The heated line between a chromatograph and a mass spectrometer ends inside a thin steel thimble, which draws 8 W from its tip. The heater sits further back, and we need the piece that brings the heat forward. Take the inner face of the thimble's end wall as zero. The thimble's bore is 17 mm up to 45 mm from there, and the piece must not touch its side. The heated aluminium jacket begins at 50 mm, with a 12 mm bore that is 12 mm deep. A steel tube of 6 mm runs through everything on the axis. The line works at up to 400 °C in air and should not be more than 20 K cooler at its tip. Yearly need: 400.

Eight watts have to travel 50 mm with little drop. In copper, 12.05 mm outside and 6.1 mm inside, the section is 85 mm², and the drop is 8 x 0.05 / (375 x 85e-6) = 13 K. Aluminium would lose about twice as much and miss the 20 K.

The sleeve is 62 mm long: from the thimble's end wall to the bottom of the jacket's bore. It is pressed in there with 0.05 mm of interference. At 400 °C the aluminium bore outgrows the copper by about 0.03 mm, so some grip is left. Its hold after long heating should be tested.

It clears the thimble's side by 2.5 mm. It is turned in two chuckings and drilled from both ends, because the bore is ten times as long as it is wide. Chamfers of 0.5 mm lead it into the press fit, and 5 µm of nickel keeps the hot copper from scaling.

The part in build123d (millimetres):

```python
"""Transfer sleeve. Pressed into the jacket; it carries the heat to the end of the thimble.
Its axis is z, and the inner face of the thimble's end wall lies at z = 318."""

import math
from build123d import *

ADD = Mode.ADD


def outline(*points):
    """A closed sketch through (u, v) corners; a third number rounds the corner, or chamfers it if negative."""
    runs = []
    for k, point in enumerate(points):
        here, size = Vector(*point[:2]), point[2] if len(point) > 2 else 0
        back, on = ((Vector(*points[(k + step) % len(points)][:2]) - here).normalized() for step in (-1, 1))
        half = math.acos(max(-1, min(1, back.dot(on)))) / 2
        leg = size / math.tan(half) if size > 0 else -size
        crown = here + (back + on).normalized() * (size / math.sin(half) - size) if size > 0 else None
        runs.append((here + back * leg, crown, here + on * leg))
    edges = []
    for (start, crown, end), (following, _, _) in zip(runs, runs[1:] + runs[:1]):
        if (end - start).length > 1e-6:
            edges.append(Edge.make_line(start, end) if crown is None else Edge.make_three_point_arc(start, crown, end))
        if (following - end).length > 1e-6:
            edges.append(Edge.make_line(end, following))
    face = Face(Wire(edges))
    return face if face.normal_at().Z > 0 else -face


def turned(*profile, on=Plane.XY, mode=ADD):
    """Revolves (radius, height) corners about the normal of a plane."""
    section = Plane(on.origin, on.x_dir, on.x_dir.cross(on.z_dir))
    revolve(section.from_local_coords(outline(*profile)), Axis(on.origin, on.z_dir), mode=mode)


THIMBLE_X = (316, 318)
JACKET_X = (368, 514)
CONDUCTOR_D = 12
CONDUCTOR_GRIP = 12

r, end = CONDUCTOR_D / 2 + 0.025, JACKET_X[0] + CONDUCTOR_GRIP
with BuildPart() as part:
    turned((3.05, THIMBLE_X[1]), (r, THIMBLE_X[1], -0.5), (r, end, -0.5), (3.05, end))

result = part.part
```
